A dog kennel's floor lifts out for cleaning. Its middle panel is three slats wide, and the centre slat must also give the owner a grip. Datum: the slat's front end and top face; sizes in mm.

- Front and rear rails stand 448 apart, and the slat lies between them with about 1 to spare at each end.
- Ledges support the panel over the first and last 19 of the slat's length. The clear span is 408.
- Cleats 24 wide and 10 thick lie between slat and ledge at both ends. The ledges' tops are 20 below floor level.
- Slats repeat every 66 across the floor.
- Load: 300 N on any one spot, from a dog standing on one paw.
- One adult finger must hook under the slat from above.
- Sheltered but damp: pine may widen by about 1.8 %.
- Quantity: 10,000 a year.

I use planed pine, 446 long and 64.5 wide. The 1.5 gap to the next slat allows 2.3 % of swelling. The thickness is 10, all that the cleats leave. At midspan, 300 N gives 300 x 408 / 4 = 30,600 N mm on 1,075 mm³, or 28 MPa, against about 40 for pine.

The grip is a plain 22 hole, drilled through after crosscutting. It goes near the front end, where bending is low. Its centre is 60 from the end, so its edge is 25 clear of the cleat and a fingertip can hook under the wood.

The hole leaves 42.5 of width, or 708 mm³. With the full 300 N right beside it, 41 from the ledge, the moment is about 11,100 N mm and the stress 16 MPa. Midspan therefore still governs, and the slat needs no thickening round the hole.

The part in CadQuery (millimetres):

```python
"""Finger slat. The origin is its centre: the front end is at x = -223, the top face at z = 5."""

import cadquery as cq

FRONT = -1
REAR = 1
DEPTH = 490
RAIL_D = {FRONT: 24, REAR: 18}
SLAT_PITCH, SLAT_GAP = 66, 1.5
SLAT_T = 10
SLAT_W = SLAT_PITCH - SLAT_GAP
SLAT_L = DEPTH - sum(RAIL_D.values()) - 2
FINGER_D, FINGER_IN = 22, 60  # the middle panel is lifted by a finger hole

result = (
    cq.Workplane("XY")
    .box(SLAT_L, SLAT_W, SLAT_T)
    .faces(">Z")
    .workplane()
    .moveTo(FINGER_IN - SLAT_L / 2, 0)
    .hole(FINGER_D)
)
```
